A delivery drone stands and lands on two long runners. Design one.

Requirements:
- Held by two fittings with 22.6 mm round bores, centred 64 mm either side of the runner's middle. An M4 bolt crosses each, square to the runner and 20° from level, both in one plane.
- Foam cushions slide on from both ends. A ribbed rubber plug, 19.8 mm across its ribs, then closes each end.
- Footprint at least 550 mm long, so that the machine doesn't tip on rough ground.
- Worst landing: 770 N upward at one end, twice the loaded machine's weight. It must spring back.
- As light as that allows.
- Wet grass, mud and grit.

Number needed: 120 a year.

The bores ask for a round runner, and the landing load decides the alloy. A stock 7/8 inch tube, 22.225 mm with a 1.5 mm wall, slides into them with 0.4 mm of play.

At 630 mm long, each end stands 251 mm beyond its bolt. There 770 N makes 193 N m, and the tube's section modulus of 474 mm³ turns that into 408 MPa, or about 430 net of the bolt holes. Tube in 6061-T6 yields at about 275 MPa and would stay bent. 7075-T6 yields at about 500 MPa and springs back. A runner weighs about 170 g.

It is sawn to length, drilled through with two 4.5 mm holes 128 mm apart in a jig, and anodised against mud and water. The ends stay plain so that the cushions slide on, and the plugs press into the 19.2 mm bore and keep mud out.

CAD program (CadQuery, mm):

```python
"""Skid, along x from one end. Its bolts run along z, which lies 20° from level on the machine."""

import cadquery as cq

CLEAR = {2: 2.4, 2.5: 2.9, 3: 3.4, 3.5: 3.9, 4: 4.5, 5: 5.5}  # clearance holes, ISO 273
LEG_D = 22.225
LEG_WALL = 1.5
LEG_Y = 64
SKID_L = 630


def tube(d, wall, length):
    """A tube along x from 0."""
    return cq.Workplane("YZ").circle(d / 2).circle(d / 2 - wall).extrude(length)


SKID_HOLES = [(SKID_L / 2 + y, 0) for y in (-LEG_Y, LEG_Y)]

bolts = (
    cq.Workplane("XY")
    .pushPoints(SKID_HOLES)
    .circle(CLEAR[4] / 2)
    .extrude(LEG_D, both=True)
)

result = tube(LEG_D, LEG_WALL, SKID_L).cut(bolts)
```
